- Shows the oil level in a diffusion pump's boiler, and is where oil is filled and drained.
- Datum: the housing's horizontal axis and its back face, which looks at the pump.
- Two pipes, 19 outside and 16 in bore, are welded to the back, 17 below and 25 above the axis. The boiler's floor is 25 below the axis.
- Oil stands 8 below the axis when cold and up to 8 above it when hot.
- Window: a glass disc, 80 × 6, with an O-ring of 69.4 × 3.53 behind and a 2 mm gasket in front. A flat cover holds it with six M6 screws on 94.
- Plugs: M22 × 1.5, one on top and one below. Each has a 23.4 × 3.53 O-ring that needs a seat of 32.4 × 2.7.
- Vacuum inside, 1 bar outside; hot silicone oil.
- 150 a year.

The housing is a round cup, turned from 304 bar, 112 across and 43 deep. Its cavity of 66 spans both pipe ports and reaches 8 below the boiler's floor, so oil runs to the lower plug.

The glass rests on metal round the cavity. Over a radius of 33 the air bends it to 1.24 × 0.1 × (33 / 6)² = 3.8 MPa. The O-ring's groove, 2.7 deep, squeezes the 3.53 cord by 24%. The recess leaves 1.6 for the 2 mm gasket, so the cover closes on metal and cannot overload the glass.

Two flats, 106 apart, are milled for the plugs. Their ports are 20 long, which gives the threads full length and ends them at the cavity.

Each pipe enters a socket 3 deep and stops against the back wall. A port of 15 continues from there, a little smaller than the pipe's bore, so the pipe has a shoulder to sit on.

The model, in build123d:

```python
"""Sight housing, drawn lying on its back: z runs along its horizontal axis, from the back face away from the pump, and y points up."""

from build123d import *

PITCH = {3: 0.5, 4: 0.7, 5: 0.8, 6: 1, 10: 1.5}
PLATE_Z = 86
PLATE_T = 34
FLOOR_Z = PLATE_Z + PLATE_T
SIGHT_Z = 145
HOUSING_D = 112
HOUSING_L = 43
COVER_CIRCLE = 94
COVER_TAP = 12
PIPE_D, PIPE_T, PIPE_IN, PIPE_HOLE, PIPE_PORT = 19, 1.5, 3, 19.2, 15
PIPE_YS = (FLOOR_Z + PIPE_D / 2 - PIPE_T - SIGHT_Z, 25)  # the lower bore is level with the floor
CAVITY_D = 66
HOUSING_BACK = 6
GLASS_T = 6
GASKET_ROOM = 1.6
RECESS_D = 80.8
SEAT_Z = HOUSING_L - GLASS_T - GASKET_ROOM
GLASS_RING = 69.4
GROOVE_W = 4.7
GROOVE_DEPTH = 2.7
PLUG_D = 22
PLUG_AT = 19
PLUG_FLAT = 53
PLUG_SEAT = 32.4


def tapped_hole(d, depth):
    Hole(d / 2, depth)
    Hole((d - PITCH[d]) / 2, depth + 3 * PITCH[d])


with BuildPart() as housing:
    with BuildSketch():
        Circle(HOUSING_D / 2)
        Rectangle(2 * HOUSING_D, 2 * PLUG_FLAT, mode=Mode.INTERSECT)
    extrude(amount=HOUSING_L)
    with Locations((0, 0, HOUSING_L)):
        CounterBoreHole(CAVITY_D / 2, RECESS_D / 2, HOUSING_L - SEAT_Z, HOUSING_L - HOUSING_BACK)
        with PolarLocations(COVER_CIRCLE / 2, 6):
            tapped_hole(6, COVER_TAP)
    with BuildSketch(Plane.XY.offset(SEAT_Z)):
        Circle(GLASS_RING / 2 + GROOVE_W)
        Circle(GLASS_RING / 2, mode=Mode.SUBTRACT)
    extrude(amount=-GROOVE_DEPTH, mode=Mode.SUBTRACT)
    with Locations([(0, y) for y in PIPE_YS]):
        Hole(PIPE_HOLE / 2, PIPE_IN)
        Hole(PIPE_PORT / 2, HOUSING_BACK + 1)
    with Locations(*[Plane((0, s * PLUG_FLAT, PLUG_AT), z_dir=(0, s, 0)) for s in (-1, 1)]):
        CounterBoreHole(PLUG_D / 2, PLUG_SEAT / 2, GROOVE_DEPTH, PLUG_FLAT / 2)

result = housing.part
```
